On a packing robot, a rod that works the elbow hangs on a crank by this pin, which sees up to 19.3 kN across its axis, in either direction, in a dusty hall. Taking the crank's rod-side face as datum, the steel crank is 18 mm thick behind it and ends in a round boss 92 mm across, centred on the pin, which may be bored, recessed and tapped to suit. In front of the face, the rod's sealed roller bearing (25 × 47 × 30 mm, inner ring 34 mm over its shoulder) starts at 3 mm and is clamped by a slotted M25 × 1.5 nut, 9 mm high; the yearly need is 40.

The load sits at the bearing's middle, 18 mm in front of the crank, so the pin must resist shear and tipping. I separate the two. A 48 mm seat, pressed 12 mm deep into the crank, takes the shear. An 80 mm flange, 6 mm thick and let into the crank's back, takes the tipping through eight countersunk M6 screws on a 63 mm circle. Taken about the flange's face the moment is 19.3 × 30 = 579 N m, or 4 × 579 / (8 × 0.063 m) = 4.6 kN on the worst screw.

The journal is 25 mm, as the bearing demands. At its root the lever is 15 mm: 19,300 × 15 / 1,530 mm³ = 189 MPa, which calls for 42CrMo4. But the load reverses. At a sharp corner, with a notch factor of about 2.3, the 189 MPa would work like 435 MPa, while even a smoothly finished 42CrMo4 pin of this size endures only about 360 MPa, so under repeated full load it could crack. The root therefore has a polished 2 mm radius, sunk into the collar's face; the factor falls to about 1.7, and the stress to 189 × 1.7 = 321 MPa, 11% below what the pin endures. The groove is 30 mm across, so the ring still seats on a band 1.7 mm wide. A 34 mm collar, 3 mm long, bears on the inner ring only.

Seat, journal and thread are turned in one chucking, so they run true. The pin ends 2 mm beyond the nut.

CAD program (CadQuery, mm):

```python
"""Crank pin. Z = 0 is the flange's front face, 12 mm behind the crank's rod-side face; +Z points toward the rod."""

import cadquery as cq

GAP = 1  # between links that turn on each other
SLIP = 0.02  # journal under the bearing's bore
PRESS_GRIP = 0.07  # oversize seats pressed into H7 holes
LEAD = 0.5  # chamfer on the flange's back edge
CLEAR = {4: 4.5, 5: 5.5, 6: 6.6, 8: 9, 10: 11, 12: 13.5}
CSK_D = {4: 9.2, 6: 13.7}
B5005 = (25, 47, 30, 34)
KMK5 = (25, 38, 9, 32)
LIP = 2
CRANK_PIN_SEAT = 48
CRANK_PIN_HEAD_D = 80
CRANK_PIN_HEAD_T = 6
CRANK_PIN_PCD = 63
PIN_D = 25
ROOT_R, ROOT_GROOVE_D = 2, 30  # polished radius at the journal's root, in a groove in the collar's face that leaves the ring its seat
CRANK_T = 18

CRANK_PIN_COLLAR = CRANK_T - CRANK_PIN_HEAD_T + GAP + LIP
CRANK_PIN_L = CRANK_PIN_COLLAR + B5005[2] + KMK5[2] + 2
ROOT_Z = CRANK_PIN_COLLAR - ROOT_R  # the groove's floor

head, seat, grip, collar, r = CRANK_PIN_HEAD_D / 2, (CRANK_PIN_SEAT + PRESS_GRIP) / 2, CRANK_T - CRANK_PIN_HEAD_T, B5005[3] / 2, (PIN_D - SLIP) / 2
groove = ROOT_GROOVE_D / 2

pin = (
    cq.Workplane("XZ")
    .moveTo(0, -CRANK_PIN_HEAD_T)
    .lineTo(head - LEAD, -CRANK_PIN_HEAD_T)
    .lineTo(head, -CRANK_PIN_HEAD_T + LEAD)
    .lineTo(head, -0.3)
    .lineTo(head - 0.3, 0)
    .lineTo(seat, 0)
    .lineTo(seat, grip - 1)
    .lineTo(seat - 1, grip)
    .lineTo(collar, grip)
    .lineTo(collar, CRANK_PIN_COLLAR - 0.3)
    .lineTo(collar - 0.3, CRANK_PIN_COLLAR)
    .lineTo(groove, CRANK_PIN_COLLAR)
    # the groove's outer corner, then the journal's root
    .lineTo(groove, ROOT_Z + 0.4)
    .tangentArcPoint((groove - 0.4, ROOT_Z), relative=False)
    .lineTo(r + ROOT_R, ROOT_Z)
    .tangentArcPoint((r, ROOT_Z + ROOT_R), relative=False)
    .lineTo(r, CRANK_PIN_L - 1)
    .lineTo(r - 1, CRANK_PIN_L)
    .lineTo(0, CRANK_PIN_L)
    .close()
    .revolve(360, (0, 0), (0, 1))
)

pin = (
    pin.faces("<Z")
    .workplane(origin=(0, 0, -CRANK_PIN_HEAD_T))
    .polarArray(CRANK_PIN_PCD / 2, 22.5, 360, 8)
    .cskHole(CLEAR[6], CSK_D[6], 90)
)

result = pin
```
